Inside the housing of a water bath, the drain valve needs a support that takes the 0.3 N m of its quarter turn and holds it in line with a knob in the front wall. The valve's axis runs front to back, 21 mm above the steel base; its 22 mm shoulder faces forward, and from it an M12 x 1 thread projects 6.5 mm for a nut 17 mm across flats and 4 mm thick. Measured from the shoulder, the base's flat floor ends 18 mm to the front, and a nut 11 mm across stands on it 16.5 mm to the rear and 9 mm to the right of the axis; a leaking hose may wet the support, and 1,000 are needed a year.

This is an angle of mild steel, laser cut, bent once, welded to the base and powder coated with it against leaks.

The valve's thread sets the thickness. Of its 6.5 mm the nut takes 4 mm, so a 2 mm plate leaves 0.5 mm over, while a 3 mm plate would cost the nut part of its thread.

The upright is 34 mm wide and reaches 12 mm above the valve's axis, so the 22 mm shoulder and the nut both bear on metal all round. A 13 mm hole leaves 0.5 mm around the thread for lining the valve up with the knob.

The foot is 15 mm long and points forward, where there are 18 mm of floor. Turned to the rear from the same upright, it would reach 13 mm behind the shoulder and hit the nut on the base, which begins at 11 mm. Across the foot's width, the turning moment lifts one edge and presses the other with only about 300 / 34 = 9 N.

CAD program (build123d, mm):

```python
"""Valve bracket."""

from build123d import *

T, THICK = 1.5, 2  # sheet; brackets
BASE_Z = 16
KNOB_Z = 38.5


def rear(x, y, z=0):
    return Plane((x, y, z), (-1, 0, 0), (0, 1, 0)).location


def folded(plane, points, length, t=T, r=None):
    """Sheet bent along the middle line through points, length / 2 to each side of plane."""
    with BuildPart() as sheet:
        with BuildSketch(plane):
            with BuildLine():
                FilletPolyline(*points, radius=(r or t) + t / 2)
            trace(line_width=t)
        extrude(amount=length / 2, both=True)
    return sheet.part


up = KNOB_Z - BASE_Z - T
with BuildPart() as bracket:
    add(folded(Plane.YZ, [(-15, THICK / 2), (-THICK / 2, THICK / 2), (-THICK / 2, up + 12)], 34, THICK))
    with Locations(rear(0, 0, up)):
        Hole(6.5, THICK)

result = bracket.part
```
